The tail of a small robot rolls on a steel ball. This is the lower half of the ball's housing; the upper half takes the weight. Heights are from the floor, positions from the ball's centre line.

- Ball: 8 mm diameter, centre at 4 mm, free to roll every way.
- Upper half: its flat face lies at 7 mm. A round spigot, 10.4 mm in diameter and 1.2 mm long, points down from it.
- Two M2 screws at x = ±7.1 come from below and pass through both halves. Heads are 4 mm wide and 1.6 mm high.
- The closed housing must hold together, with its balls, before it is screwed on.
- Sheet edges 1 mm high must pass beneath, screw heads included.
- The ball must stay in when the robot is picked up.

The ball rubs on this part whenever it is pushed sideways, so it is moulded in acetal, which slides on steel without oil.

The room follows the ball with 0.15 mm of play. It ends in a lip 2.2 mm above the floor, where the opening is 7.5 mm wide. The 8 mm ball cannot fall through, and a 1 mm edge passes well below. The room only narrows downward, so a plain core draws out upward.

At the top, a recess of 10.32 mm takes the 10.4 mm spigot 0.08 mm tight, which centres the halves and keeps the housing shut as a unit. The recess is 0.1 mm deeper than the spigot, so the flat faces meet first.

Two ears on a 2 mm flange take the screws. The cone beside them is cut back to a 4.2 mm round for the heads, which end 3.4 mm above the floor.

The model, in FreeCAD:

```python
"""Caster cup. Keeps the ball from dropping out; its origin is on the floor under the ball."""

import FreeCAD as App
import Part
from FreeCAD import Vector

M2_CLEAR = 2.2
HEAD_D = 4
CASTER_SCREW_X = 7.1
CASTER_D, CASTER_EAR_W = 12, 5
BALL_D = 8
BALL_PLAY = 0.15
CUP_LIP_Z, CUP_LIP_D, CUP_CONE_Z = 2.2, 9.4, 4.4
CUP_FLANGE_Z, CUP_TOP_Z = 5, 7
SPIGOT_D = 10.4
SPIGOT_L = 1.2
SPIGOT_GRIP, SPIGOT_PLAY = 0.08, 0.1  # tight across, to keep the caster shut until it is screwed on, and free at its end


def both(x, y):
    """A point and its mirror image across the centre line."""
    return [Vector(-x, y, 0), Vector(x, y, 0)]


def caster_flange(height):
    x, r = CASTER_SCREW_X, CASTER_EAR_W / 2
    slot = Part.Wire([
        Part.LineSegment(Vector(-x, -r, 0), Vector(x, -r, 0)).toShape(),
        Part.Arc(Vector(x, -r, 0), Vector(x + r, 0, 0), Vector(x, r, 0)).toShape(),
        Part.LineSegment(Vector(x, r, 0), Vector(-x, r, 0)).toShape(),
        Part.Arc(Vector(-x, r, 0), Vector(-x - r, 0, 0), Vector(-x, -r, 0)).toShape(),
    ])
    ears = Part.Face(slot).extrude(Vector(0, 0, height))
    flange = Part.makeCylinder(CASTER_D / 2, height).fuse(ears).removeSplitter()
    corners = [
        e for e in flange.Edges
        if e.BoundBox.ZLength > height / 2 and abs(e.CenterOfMass.x) < CASTER_D / 2 and abs(e.CenterOfMass.y) > 1
    ]
    flange = flange.makeFillet(1, corners)
    for p in both(CASTER_SCREW_X, 0):
        flange = flange.cut(Part.makeCylinder(M2_CLEAR / 2, height, p))
    return flange


flange, room = caster_flange(CUP_TOP_Z - CUP_FLANGE_Z), BALL_D / 2 + BALL_PLAY
recess, floor = (SPIGOT_D - SPIGOT_GRIP) / 2, CUP_TOP_Z - SPIGOT_L - SPIGOT_PLAY

cup = Part.makeCone(CUP_LIP_D / 2, CASTER_D / 2, CUP_CONE_Z - CUP_LIP_Z, Vector(0, 0, CUP_LIP_Z))
cup = cup.fuse(Part.makeCylinder(CASTER_D / 2, CUP_FLANGE_Z - CUP_CONE_Z, Vector(0, 0, CUP_CONE_Z))).removeSplitter()
for p in both(CASTER_SCREW_X, 0):
    cup = cup.cut(Part.makeCylinder(HEAD_D / 2 + 0.1, CUP_FLANGE_Z, p))  # room for the screw heads
cup = cup.fuse(flange.translated(Vector(0, 0, CUP_FLANGE_Z))).removeSplitter()

ball_centre = Vector(0, 0, BALL_D / 2)
cup = cup.cut(Part.makeCylinder(recess, CUP_TOP_Z - floor, Vector(0, 0, floor)))
cup = cup.cut(Part.makeCylinder(room, floor - BALL_D / 2, ball_centre))
cup = cup.cut(Part.makeSphere(room, ball_centre, Vector(0, 0, 1), -90, 0, 360))

result = cup.removeSplitter()
Part.show(result)
```
